- Job: the carrying handle across the rear of an 18.7 kg tracked robot. It also ties the robot's two sides together.
- Datum: the robot's middle plane, with the handle's axis square to it.
- Neighbours: an end plug on each side. Its spigot is 20.0 mm across and 12 mm long, and its shoulder is 22.2 mm across and stands 99.24 mm from the middle plane.
- The gripped surface should run on level with the plugs' shoulders.
- Load: the robot snatched up by one hand in the middle, three times its weight, 550 N.
- Rain, mud, gloves.
- 200 a year.

The plugs fix the outside at 22.2 mm and the length at 2 x 99.24 = 198.5 mm. What is left to choose is the wall.

Drawn 6061-T6 tube with a 1.2 mm wall is enough. Held at its ends, it sees 550 x 198.5 / 4 = 27.3 N m in the middle. Over a section modulus of 395 mm³ that is 69 MPa, about a quarter of the yield strength.

The tube is sawn to length. A drawn bore is not true enough for a bonded spigot, so each end is bored to 20.1 mm for 18.5 mm. That leaves 0.05 mm all round for adhesive, and room behind the 12 mm spigot for what is squeezed out. The wall there is still 1.06 mm, and the bending moment is small so near the ends.

CAD program (OpenSCAD, mm):

```openscad
// Cross tube.
// Ties the side plates together at the rear, and is the carrying handle.
// z counts along it from one end; the robot's middle plane lies at z = 99.24.

$fn = 96;

HULL_Y = 106;
CROSS_TUBE_D = 22.225;
TUBE_WALL = 1.2;
ARM_T = 4.76;
SPIGOT_L = 18;
CROSS_SEAT = 20.1;
SEAT_L = SPIGOT_L + 0.5;

eps = 0.01;

module tube(d, seat_d, length) {
    bore = d - 2 * TUBE_WALL;
    difference() {
        cylinder(d = d, h = length);
        translate([0, 0, -eps])
            cylinder(d = bore, h = length + 2 * eps);
        // a seat for a spigot in each end
        translate([0, 0, -eps])
            cylinder(d = seat_d, h = SEAT_L + eps);
        translate([0, 0, length - SEAT_L])
            cylinder(d = seat_d, h = SEAT_L + eps);
    }
}

tube(CROSS_TUBE_D, CROSS_SEAT, 2 * (HULL_Y - ARM_T) - 4);
```
